- Holds a rubber skirt against the inside of a mower deck's front rim.
- Datum: the centre of the rim's front arc, and the deck plate's underside as height 0, down positive.
- The skirt is 4 mm thick with its inner face at radius 406, and spans 94 degrees. It hangs from 3 mm to 66 mm down.
- It is slit into flaps from below, up to 30 mm; the flaps must fold freely.
- Five M6 screws go through rim and skirt 14 mm down, 21 degrees apart and centred on the front.
- Blade tips pass at least 45 mm further in.
- Grass pulls at the flaps all the time, and stones strike them.
- 300 a year.

Screws alone would pull through rubber, and they stand 21 degrees apart, or 148 mm along the arc, so the skirt would gape between them. A continuous strip spreads the clamping.

I use 2 mm S235, laser cut flat with its holes and then rolled to 404 mm inside radius, so that its outer face lies on the skirt. It covers the same 94 degrees, about 664 mm. It is thin enough for the screws to draw it snug against the rubber.

The height is 20 mm, evenly about the screws: from 4 to 24 mm down. The lower edge then stays 6 mm above the slits, and the flaps bend in free rubber, not over a steel edge. The five holes are 6.6 mm. Powder coating protects it in wet grass.

CAD program (OpenSCAD, mm):

```openscad
// Skirt strip. The z axis goes up through the centre of the rim's front arc, and +x points to the front; the deck plate's underside is at z = 202.

$fn = 96;

CLEAR_M6 = 6.6;  // clearance hole
DECK_T = 3;
DECK_R = 413;
SKIRT_T = 4;
SKIRT_ANGLE = 94;
SKIRT_BOLT_Z = 188;
SKIRT_BOLTS = 5;
SKIRT_BOLT_STEP = 21;

SKIRT_ANGLES = [for (k = [0 : SKIRT_BOLTS - 1]) (k - (SKIRT_BOLTS - 1) / 2) * SKIRT_BOLT_STEP];
SKIRT_SPAN = [-SKIRT_ANGLE / 2, SKIRT_ANGLE / 2];
SKIRT_R = DECK_R - DECK_T - SKIRT_T;
STRIP_T = 2;
STRIP_Z = [SKIRT_BOLT_Z - 10, SKIRT_BOLT_Z + 10];


// Places children at that angle from +x, with their z axis facing out from the z axis.
module radial(angle, r = 0, z = 0) {
    rotate([0, 0, angle])
        translate([r, 0, z])
            rotate([0, 90, 0])
                children();
}


// A rolled strip of inside radius r, between two heights and two angles.
module rolled(r, t, z, angles) {
    rotate([0, 0, angles[0]])
        rotate_extrude(angle = angles[1] - angles[0], $fn = 720)
            translate([r, z[0]])
                square([t, z[1] - z[0]]);
}


difference() {
    rolled(SKIRT_R - STRIP_T, STRIP_T, STRIP_Z, SKIRT_SPAN);
    for (angle = SKIRT_ANGLES)
        radial(angle, SKIRT_R, SKIRT_BOLT_Z)
            cylinder(d = CLEAR_M6, h = 20, center = true);
}
```
